- Joins the plastic skirt of a delivery robot to the deck above it, at the right rear corner.
- Datum: the axis of the deck's screw, at the deck's underside; sizes in mm.
- Deck: flat, above the part. An M5 shoulder screw comes down through a lengthwise slot and reaches 7 below the datum.
- Skirt: its inner face lies about 47 outboard at deck level, and curves in to about 41 outboard 24 lower down. It is 3 thick ASA.
- The skirt grows lengthwise in the sun, so the part slides under the deck with it.
- Load: about a sixth of the skirt's weight, and knocks from feet.
- Rain and road spray, up to 65 °C.
- One per robot, 30 a year.

One face must follow a double curve and another must lie flat under the deck. Printed PA12 gives both without a tool, and nylon stands spray and knocks.

The block is 40 mm long. Its outer face copies the skirt's inside with a 0.1 mm gap for adhesive, and is 24 mm high there, which gives roughly 10 cm² of bond. Toward the screw it thins to a 14 mm tongue, which is enough for the thread and for bending. A load down on the skirt bends the tongue most at the screw, and presses its inner end up against the deck: 100 N, 47 mm out, makes 4.7 N m, and 4 MPa in the 34 x 14 mm of nylon beside the hole. That is little for PA12, even at 65 °C.

A 6 mm hole, 11 mm deep, takes a melted-in M5 insert 8 mm long, and leaves 3 mm of floor. The tongue runs 12 mm past the screw's axis, so 9 mm of nylon stands round the hole on that side. The flat top lets it slide along the deck.

The part in build123d (millimetres):

```python
"""Right rear cleat; the skirt is called belt here.

x runs to the robot's right (outboard), y forward, z up, from the floor under the drive axle. The brief's datum lies at (196, -137, 332).
"""

import math
from functools import cache
from build123d import *

BOND = 0.1  # adhesive line under a plastic skin


def tan(degrees):
    return math.tan(math.radians(degrees))


def polar(r, degrees):
    return Vector(r, 0).rotate(Axis.Z, degrees)


HALF = 250
WALL = 3
SIDE_R, WIDEST_Y = 6000, 35  # the sides are barrelled in plan
TAIL_Y = -203
TAIL_CORNER_R = 42
NOSE_Y = 806
NOSE_BOW_R, NOSE_CORNER_R = 1500, 85  # plan of the nose
FALL = 3
BELT_Z = 340
BELT_DEPTH, BELT_FALL = 100, 5.7
BELT_LEAN, BELT_ROUND = (5, 0, 16), (52, 52, 112)  # how far side, tail and nose draw in: straight, and by their rounding


def belt_line(y):
    return BELT_Z - y * tan(FALL)


def side_x(y, inset=0.0):
    """Half the width of the upright part of the body at y."""
    return HALF - SIDE_R + math.sqrt((SIDE_R - inset) ** 2 - (y - WIDEST_Y) ** 2)


DECK_Z = 332
CLEATS, CLEAT_X, CLEAT_W = {"rear": (-137, 24), "middle": (207.5, 40), "front": (593, 46)}, 196, 40  # y of the screw, and height


def plan(half, tail, nose, tail_r, nose_r, wall):
    """The outline seen from above: a straight tail, barrelled sides, a bowed nose and four round corners."""
    side, side_r, bow, bow_r = Vector(half - SIDE_R + wall, WIDEST_Y), SIDE_R - wall, Vector(0, nose - NOSE_BOW_R + wall), NOSE_BOW_R - wall
    rear = Vector(side.X + math.sqrt((side_r - tail_r) ** 2 - (tail + tail_r - WIDEST_Y) ** 2), tail + tail_r)
    a, b, span = side_r - nose_r, bow_r - nose_r, (bow - side).length
    along, way = (a * a - b * b + span * span) / (2 * span), (bow - side) / span
    front = side + way * along + Vector(-way.Y, way.X) * math.sqrt(a * a - along * along)

    def corner(centre, r, start, end):
        return [centre + v.normalized() * r for v in (start, start.normalized() + end.normalized(), end)]

    back, fore = corner(rear, tail_r, Vector(0, -1), rear - side), corner(front, nose_r, front - side, front - bow)
    right = [back, [back[2], Vector(half, WIDEST_Y), fore[0]], fore]
    left = [[Vector(-p.X, p.Y) for p in arc[::-1]] for arc in right[::-1]]
    arcs = [*right, [fore[2], Vector(0, nose), left[0][0]], *left]
    return Wire([Edge.make_line(left[2][2], back[0]), *(Edge.make_three_point_arc(*arc) for arc in arcs)])


@cache
def belt_form(wall=0.0):
    """The belt as one solid, from a little above its rim to its underside; with a wall, the room inside it."""
    sections = []
    for turn in range(-10, 91, 10):
        depth, tuck = polar(1, turn).Y, (1 - polar(1, turn).X) * (turn > 0)
        skin = wall * (1 + 0.09 * polar(1, 2 * max(turn, 0)).Y)  # keeps the wall even round the ellipse
        side, tail, nose = (lean * depth + skin * (1 - tuck) + rounding * tuck for lean, rounding in zip(BELT_LEAN, BELT_ROUND))
        fall = FALL + (BELT_FALL - FALL) * depth
        slant = 1 / polar(1, fall).X
        corners = ((corner - wall) * (1 - tuck) + corner * below * tuck for corner, below in ((TAIL_CORNER_R, 0.5), (NOSE_CORNER_R, 0.7)))
        outline = plan(HALF - side, (TAIL_Y + tail) * slant, (NOSE_Y - nose) * slant, *corners, wall * (1 - tuck))
        sections.append(Pos(0, 0, BELT_Z - (BELT_DEPTH - skin) * depth + wall * (turn < 0)) * Rot(-fall, 0, 0) * outline)
    return Solid.make_loft(sections)


def zone(corners, x0=-2 * HALF, x1=2 * HALF):
    """What lies behind an outline of (y, z) seen from the side, between two x."""
    return Solid.extrude(Face(Wire.make_polygon([(x0, y, z) for y, z in corners])), (x1 - x0, 0, 0))


def band(y0, y1, low, high, x0=-2 * HALF, x1=2 * HALF):
    """A zone from y0 to y1 between two heights, each a number or a line."""
    z = lambda level, y: level(y) if callable(level) else level
    return zone([(y0, z(low, y0)), (y1, z(low, y1)), (y1, z(high, y1)), (y0, z(high, y0))], x0, x1)


@cache
def make_cleat(end, side):
    # Bonded inside the skirt; a screw from the deck goes into its insert
    (y, high), x = CLEATS[end], CLEAT_X
    with BuildPart() as cleat:
        add(band(y - CLEAT_W / 2, y + CLEAT_W / 2, DECK_Z - high, DECK_Z, x - 12, HALF))
        add(band(y - CLEAT_W, y + CLEAT_W, 0, DECK_Z - 14, 0, x + 12), mode=Mode.SUBTRACT)
        with BuildPart(mode=Mode.INTERSECT):
            add(belt_form(WALL + BOND))
            if belt_line(y) < DECK_Z:  # not so for this part, whose top lies below the skirt's rim
                add(band(y - CLEAT_W, y + CLEAT_W, 0, lambda y: belt_line(y) - 3), mode=Mode.INTERSECT)
                with BuildPart():
                    with Locations((HALF - SIDE_R, WIDEST_Y, DECK_Z)):
                        Cylinder(SIDE_R - WALL - BOND, high * 2)
                    add(band(y - CLEAT_W, y + CLEAT_W, lambda y: belt_line(y) + BOND, DECK_Z + 1, 0, HALF), mode=Mode.INTERSECT)
                add(band(y - CLEAT_W, y + CLEAT_W, lambda y: belt_line(y) - 6, DECK_Z + 1, 0, side_x(y + CLEAT_W / 2, WALL + 2)))
        with Locations((x, y, DECK_Z)):
            Hole(3, 11)
        if side < 0:
            mirror(about=Plane.YZ, mode=Mode.REPLACE)
    return cleat.part


result = make_cleat('rear', 1)
```
